A ball thrower's countershaft sticks out of a side plate and needs an outer bearing. Positions are from the shaft's axis, x forward and z up; depths are from the plate's outer face.
- Bearing: 22.225 mm body, 5.5 mm long, its flange on the inner side at 23 mm depth. An M5 screw in the shaft's outer end, with an 11.8 mm flange, holds its inner ring.
- The plate has M3 threads at (−24.4, −14.1), (24.5, −12.1) and (−12, 23.4).
- On the shaft: a gear of 42 mm outside diameter. It meshes with one of 39 mm at (−36.2, 13.2).
- A toothed belt runs from the shaft forward, 26° downward, with about 18 mm between its runs. It must be changeable.
- Tooth load about 5 N, belt pull about 10 N plus its tension; up to 7,000 rpm.
- The bearing may warm to 80 °C in short runs and must stay tight.
- Two a year.

Loads are only some tens of newtons, so the room between gears and belt shapes this part. Three 8.5 mm posts, 23 mm long, carry an 8.1 mm plate. Each stands on one of the given threads and passes the 42 mm gear with at least 1 mm to spare. The front post stands between the belt's two runs. M3 screws go in from outside, and the seat is open to the outside, so that a key reaches the shaft's end screw. With all four screws out, the whole bracket pulls off when the belt has to be changed.

It is printed solid in polycarbonate, of a grade that stays stiff to at least 110 °C, posts up, and the seat is bored afterwards to 22.13 mm. That gives 0.095 mm of interference. Warmed by 60 °C, polycarbonate grows about 0.075 mm more than the steel ring over this diameter, so 0.02 mm of interference remains. PETG grows only about 0.065 mm more than the ring, which would leave 0.03 mm. But PETG softens near 80 °C, and the seat then relaxes and lets the ring go: in PETG the bracket would miss the need to stay tight. The press fit stretches the seat by about 0.4%, and some greases crack polycarbonate that is under strain, so any grease on the gears must be one that is safe on it. Creep of the seat is still the thing to check after long practice sessions.

CAD program (CadQuery, mm):

```python
"""Gear bracket. Carries the countershaft's outer bearing on three posts, whose feet lie on y = 0. It comes off from outside, for the belt.
The shaft's axis lies at x = 44.96, z = 333.58; y is the depth from the plate's outer face."""

from math import cos, radians, sin
import cadquery as cq


def polar(centre, radius, angle):
    return centre[0] + radius * cos(radians(angle)), centre[1] + radius * sin(radians(angle))


GRID = 12.7
CLEAR = {3: 3.4, 4: 4.5, 5: 5.5}  # ISO 273, medium
SEAT_BRACKET = 22.13  # bored in polycarbonate, which stays stiff at 80 degrees C; PETG would let the bearing go
FLYWHEEL = (162, 277)
COUNTER_SPAN = 130
COUNTER = polar(FLYWHEEL, COUNTER_SPAN, 154.2)
LAUNCHER_Y = 75
LAUNCHER_T = GRID
LAUNCHER_OUT = LAUNCHER_Y + LAUNCHER_T
BRACKET_POSTS, POST_D, BRACKET_Y, BRACKET_SINK = [(20.6, 319.5), (69.5, 321.5), (33, 357)], 8.5, (110.7, 118.8), 2.1


def side_plane(y=0):
    """A workplane at y, in which the sketch's x and y are the program's x and z; it extrudes towards -y."""
    return cq.Workplane("XZ", origin=(0, y, 0))


inner, outer = (y - LAUNCHER_OUT for y in BRACKET_Y)
thickness = outer - inner

bracket = (
    side_plane(inner)
    .polyline(BRACKET_POSTS)
    .close()
    .offset2D(POST_D / 2 + 0.3)
    .extrude(-thickness)
    .union(side_plane(inner).moveTo(*COUNTER).circle(15).extrude(-thickness))
    .union(side_plane(inner).pushPoints(BRACKET_POSTS).circle(POST_D / 2).extrude(inner))
    .cut(side_plane(outer).pushPoints(BRACKET_POSTS).circle(CLEAR[3] / 2).extrude(outer))
    .cut(side_plane(outer).pushPoints(BRACKET_POSTS).circle(6.1 / 2).extrude(BRACKET_SINK))
    .cut(side_plane(outer).moveTo(*COUNTER).circle(SEAT_BRACKET / 2).extrude(thickness))
)

result = bracket
```
